Inside our gantry's hollow beam runs a carriage that carries a cantilevered arm. Measure x forward from the face of its guide block, y along the beam and z up, from the block's centre, in mm.

- Guide block: 59 along y by 68 high, with M5 threads at y ±14.5, z ±30.
- Arm plate: 77 wide and 56 high, its back at x = 63. It takes M4 screws at y ±34, z ±20. The arm's own M4 screws go in from its back at y ±25.5, z ±20; their heads are 7 across and 4 high. The 2.5 mm lead of the arm's home sensor passes through it at y -34, z -8.
- Arm motor: on the back of that plate, 42.3 square and 40 long.
- Drive nut: axis along y at x = 11, z = 0. Its body is 16 across and 20 long, with a flange on the +y side and M3 screws 11 above and below.
- A rubber stop with an M4 stud on each side, at x 39, z 31.
- Cable chain, 22 high, on the beam's floor at z = -64. Its end bracket fixes under the carriage with two M3 screws, at x 44.5 and 53.5, y -26.5.

The beam's front wall is at x = 73. A probe stalled at full reach pushes up with 67 N, 445 in front of the arm plate's back. The nut pushes with up to 176 N. 300 a year.

The motor has to sit between the guide block and the arm, so the carriage is a U: a 22 mm back wall and two 7 mm cheeks around a pocket 46 mm wide. The pocket is open at top and bottom, so a cutter runs straight through. I mill it from one piece of 6061-T6, because a joint here would let the arm droop.

The stalled probe puts 67 x 445, about 30 N m, on the arm plate. Its screws are 40 mm apart in height, so each of the lower two is pulled with about 370 N. All four go into ears 12 mm thick, which gives M4 plenty of thread. The cheeks are 76 mm high and see under 3 MPa.

The nut lies across the back wall in a 16.2 mm hole, with 2.9 mm of metal in front and behind. This puts the drive only 11 mm from the guide block, so its thrust hardly skews the carriage.

The guide block's screws are reached through the pocket. Their heads lie above and below the motor, which therefore needs no extra depth.

CAD program (CadQuery, mm):

```python
"""X carriage. Here x = 0 is the front of the arm plate, 69 mm ahead of the guide block's face; y and z are the brief's."""

import cadquery as cq

PITCH = {3: 0.5}
CORE = {3: 2.5}
CLEAR = {4: 4.5, 5: 5.5}
COUNTERBORE = {5: 9}
ARM_W = 60
CARRIAGE_L, CARRIAGE_H, EARS_W, EARS_T, PLATE_T, X_SCREW = 63, 76, 77, 12, 6, 32
CHAIN_R = 25
CHAIN_AT = (20, 350)
NUT_D = 16
NUT_FLANGE = 4
WIDE_21_TOP = 21  # height of the X rail's block
BEAM_X = -PLATE_T - CARRIAGE_L - WIDE_21_TOP  # face of the beam

# Planes of the screws, their normals pointing out of the part
FRONT = cq.Workplane("YZ", origin=(-PLATE_T, 0, 0))
X_NUT = cq.Workplane("ZX", origin=(BEAM_X + X_SCREW, ARM_W / 2, 0))
CHAIN_END = cq.Workplane("YX", origin=(BEAM_X + CHAIN_AT[0] + 2 * CHAIN_R, 4 - 30.5, -CARRIAGE_H / 2))
BUMPER = cq.Workplane("ZX", origin=(-30, ARM_W / 2, 31))


def slab(x, y, z):
    """A block from x[0] to x[1], centred in y and z."""
    return cq.Workplane("YZ", origin=(x[0], 0, 0)).rect(y, z).extrude(x[1] - x[0])


def tapped(body, plane, points, d, depth):
    """Blind threads with their core holes."""
    return (
        body.copyWorkplane(plane)
        .pushPoints(points)
        .cboreHole(CORE[d], d, depth, depth + 3 * PITCH[d])
    )


cheek = 7
part = (
    slab((-PLATE_T - CARRIAGE_L, -PLATE_T), ARM_W, CARRIAGE_H)
    .union(slab((-PLATE_T - EARS_T, -PLATE_T), EARS_W, CARRIAGE_H))
    .cut(slab((-PLATE_T - 41, 0), ARM_W - 2 * cheek, CARRIAGE_H))  # room for the Y motor
    .cut(slab((-PLATE_T - 5, 0), ARM_W - 1, CARRIAGE_H))  # and for the heads of the arm's screws
)

# X nut and the lead of the arm's home sensor
part = part.copyWorkplane(X_NUT).pushPoints([(0, 0)]).hole(NUT_D + 0.2, ARM_W)
part = part.copyWorkplane(FRONT).pushPoints([(-34, -8)]).hole(CLEAR[4], EARS_T)

# X block screws, sunk to a grip of 19
part = (
    part.copyWorkplane(FRONT)
    .rarray(29, 60, 2, 2)
    .cboreHole(CLEAR[5], COUNTERBORE[5], CARRIAGE_L - 19, CARRIAGE_L)
)

# X nut screws and chain screws
part = tapped(part, X_NUT, [(-11, 0), (11, 0)], 3, 10 - NUT_FLANGE + 1.5)
part = tapped(part, CHAIN_END, [(0, -4.5), (0, 4.5)], 3, 6 - 2 + 1.5)

# Arm plate screws, and bumpers in both cheeks
part = part.copyWorkplane(FRONT).rarray(68, 40, 2, 2).hole(4, EARS_T)
part = part.copyWorkplane(BUMPER).pushPoints([(0, 0)]).hole(4, ARM_W)

result = part
```
